- Seals the screw cap on a drone's 10 litre spray tank. Closed by hand, several times an hour.
- Datum: the axis of the filler neck.
- Neck: M60 x 2 outside. Its rim carries a round bead on a 57 mm circle, 0.5 mm wide at the crest and 0.6 mm high.
- Cap: a flat land from 51 to 60 mm diameter. Next to it is a plain recess 60 mm across and 4 mm deep, and below that the thread, about 58 mm inside.
- The gasket should stay in the cap when it is taken off.
- Water-based crop sprays, sloshing, up to 45 °C.
- 2,000 a year, plus spares.

A hand can't squeeze a broad ring flat, but it can sink a narrow bead into rubber. So the gasket is a plain flat ring, with no lip to mould, and is die-cut from sheet. Spares then cost little.

EPDM suits water-based sprays and sunlight. It swells in mineral oil, so oil-based products would need another rubber.

The sheet is 2 mm thick, and the bead goes in by 0.3 mm when the cap is tight. At 0.6 mm high the bead still holds the rest of the rim clear, so all the force stays on one line.

The outside is 59.5 mm. That is wider than the cap's thread, so the ring is pushed past it, springs out in the recess and stays there. The bore is 51 mm, level with the inner edge of the land. The ring is then 4.25 mm wide, and the bead's circle lies 1.25 mm inside the nearer edge, while the ring can shift by only 0.25 mm.

CAD program (build123d, mm):

```python
"""Filler gasket."""

from functools import cache
from build123d import *

FILLER_D = 60


def outline(points, r=0.0):
    """A polygon, with corners of radius r."""
    if sum(a[0] * b[1] - a[1] * b[0] for a, b in zip(points, [*points[1:], points[0]])) < 0:
        points = points[::-1]
    with BuildSketch() as s:
        Polygon(*points, align=None)
        if r:
            fillet(s.vertices(), r)
    return s.sketch


def turned(profile, axis=Axis.Z, mode=Mode.ADD):
    """Revolves (radius, place along the axis) points about Z or X."""
    section = Plane.XZ * outline(profile) if axis == Axis.Z else outline([(s, r) for r, s in profile])
    revolve(section.faces(), axis, mode=mode)


@cache
def ring(bore, d, height):
    with BuildPart() as p:
        turned([(bore / 2, 0), (d / 2, 0), (d / 2, height), (bore / 2, height)])
    return p.part


GASKET_T = 2


@cache
def make_filler_gasket():
    return ring(FILLER_D - 9, FILLER_D - 0.5, GASKET_T)


result = make_filler_gasket()
```
